The wrist body joins a robot's rolling forearm drive to its tilting head. Datum: the wrist centre; x back along the forearm, y along the tilt axis, mm.
- Roll gearbox: 120 output plate at x 203, twelve M10 threads on 100.
- Shaft bearings on x: 72 × 17 plus a 0.5 shim, ending at 203; 62 × 12 from 34 to 46.
- Tilt gearbox: 124 output plate at y 46, nine M10 holes on 96 in three groups, centred 60°, 180° and 300° round from x, the holes 23° apart. Inside it, a 62 × 12 bearing with a 67.7 snap ring, y 34 to 46.
- Opposite: a 47 mm bearing sleeve, y −28 to −42, grooved at −35, loaded across by up to 11 kN.
- Bevel gears, 61 across, meet at the centre in grease.
- The head swings ±135° and leaves the neck an 83 mm channel up to x 176.
- Zeroing gauges: 6 mm pins enter toward +y, one at x 192, z 0 from y −72, and two at x ±8, z −74 from y 32.
- Peak torque: 2,400 N m about either axis. 300 a year.

A hub on the tilt axis and a neck along the forearm, both hollow, make a natural cored casting. Ductile iron in sand gives it, and the seats are then bored.

The head's swing limits the neck to 76 mm outside up to x 150, 3.5 mm clear of the channel all round. From there it widens to 80 mm at x 176, where 1.5 mm is left. A shaft and its 62 mm bearing must pass inside, so the wall is 6.5 mm at its thinnest. The peak tilt torque puts 2,400 N m / 22.7 cm³ = 106 MPa there, and about 140 with the roll peak added; ductile iron bears that.

Behind the neck, a 144 mm flange takes twelve M10 screws from the front, 25 mm thick under their heads. The tilt side has nine tapped holes round the bevel's bearing, with a shallow recess for its snap ring.

The sleeve's bore is short for 11 kN, so two M6 threads, above and below, take set screws into its groove. Two tapped ports let grease in and out.

The model, in CadQuery:

```python
"""Wrist body."""

import math
import cadquery as cq

LEAD_IN = 0.5
GAUGE_D, GAUGE_DEPTH = 6, 10

J4_OUTPUT_D = 120
J5_OUTPUT_D = 124
J4_FACE = 203
J5_FACE = 46
CROSS_SEAT = 47
HUB_SIDE = -42
NECK_R = 38
# half sections as (radius, level), with a fillet radius where the corner is rounded
NECK = ((0, 0), (NECK_R, 0), (NECK_R, 150), (40, 176), (41, 176), (41, 178), (72, 178), (72, 207), (0, 207))
WRIST_HUB = ((0, HUB_SIDE), (48, HUB_SIDE, 8), (52, 0, 40), (60, 22, 20), (66, 32, 6), (88, 34, 5), (88, 50), (0, 50))
SNAP_RING = (67.7, 0.85, 1.7)  # of a 6908 NR, ISO 464: outside, thickness, and from the bearing's face to the near wall of its groove
SLEEVE_SCREW_AT = 35


def outline(corners):
    points = [cq.Vector(c[0], c[1], 0) for c in corners]
    face = cq.Face.makeFromWires(cq.Wire.makePolygon(points, close=True))
    for u, v, radius in (c for c in corners if len(c) > 2):
        corner = min(face.Vertices(), key=lambda p: (p.Center() - cq.Vector(u, v, 0)).Length)
        face = face.fillet2D(radius, [corner])
    return face


def spun(axis, corners):
    """A half section of (radius, level) corners, revolved about an axis."""
    if axis == "x":
        corners = [(c[1], c[0], *c[2:]) for c in corners]
    end = (1, 0, 0) if axis == "x" else (0, 1, 0)
    return cq.Workplane("XY").add(outline(corners)).revolve(360, (0, 0, 0), end)


def holes(normal, points, d, depth, pitch=0):
    """Drilled holes, or tapped ones if they have a pitch, entered at the points against the normal."""
    drill, deep = d - pitch, depth + 2 * pitch
    core = [(drill / 2, -depth), (drill / 2, -deep)] if pitch else []
    tip = (0, -deep - drill / 2 * math.tan(math.radians(31)))
    section = [(0, 0), (d / 2, 0), (d / 2, -depth), *core, tip]
    tool = cq.Workplane("XZ").polyline(section).close().revolve(360, (0, 0, 0), (0, 1, 0)).val()
    tools = [tool.moved(cq.Location(cq.Plane(p, None, normal))) for p in points]
    return cq.Workplane("XY").add(cq.Compound.makeCompound(tools))


# the casting
wrist = spun("y", WRIST_HUB).rotate((0, 0, 0), (0, 1, 0), 180).union(spun("x", NECK))
wrist = wrist.edges(cq.selectors.BoxSelector((30, -45, -45), (100, 45, 45), boundingbox=True)).fillet(5)
wrist = wrist.cut(spun("y", ((0, -28), (34, -28, 4), (34, 33), (0, 33))))  # the bevels' room
wrist = wrist.cut(spun("x", ((0, 20), (29.5, 20), (29.5, 50), (31.5, 54), (31.5, 176), (29.5, 180), (29.5, 210), (0, 210))))

# the neck's bores: bearing 6908, which floats, bearing 6207 and its shim, and the reducer's output
r = J4_OUTPUT_D / 2
wrist = wrist.cut(spun("x", (
    (0, 20), (31, 20), (31, 185.5),
    (36, 185.5), (36, J4_FACE - LEAD_IN), (36 + LEAD_IN, J4_FACE),
    (r, J4_FACE), (r, 207 - LEAD_IN), (r + LEAD_IN, 207), (0, 207))))

# the hub's bores: bearing 6908 NR, its snap ring, which the carrier shuts in, and the reducer's output
r = J5_OUTPUT_D / 2
groove = J5_FACE - (SNAP_RING[2] + SNAP_RING[1] + 0.05)
wrist = wrist.cut(spun("y", (
    (0, J5_FACE - 14), (31, J5_FACE - 14), (31, groove),
    (34.5, groove), (34.5, J5_FACE),
    (r, J5_FACE), (r, 50 - LEAD_IN), (r + LEAD_IN, 50), (0, 50))))

r = CROSS_SEAT / 2
wrist = wrist.cut(spun("y", (
    (0, HUB_SIDE), (r + LEAD_IN, HUB_SIDE), (r, HUB_SIDE + LEAD_IN), (r, HUB_SIDE + 15), (0, HUB_SIDE + 15))))

# the reducers' output screws
wrist = wrist.cut(
    cq.Workplane("YZ", origin=(J4_FACE - 28, 0, 0)).polarArray(50, 15, 360, 12).circle(5.5).extrude(28))
angles = [math.radians(60 + 120 * g + 23 * k) for g in range(3) for k in (-1, 0, 1)]
wrist = wrist.cut(holes((0, 1, 0), [(48 * math.cos(a), J5_FACE, 48 * math.sin(a)) for a in angles], 10, 18, pitch=1.5))

for side in (1, -1):
    wrist = wrist.cut(holes((0, 0, side), [(0, -10, side * 52)], 10, 22, pitch=1))  # the bevels' grease, in and out
    wrist = wrist.cut(holes((0, 0, side), [(0, -SLEEVE_SCREW_AT, side * 50)], 6, 29, pitch=1))

# reamed holes for the pins of the zeroing gauges
wrist = wrist.cut(holes((0, -1, 0), [(192, -72, 0)], GAUGE_D, GAUGE_DEPTH))
wrist = wrist.cut(holes((0, -1, 0), [(-8, 32, -74), (8, 32, -74)], GAUGE_D, 12))

result = wrist
```
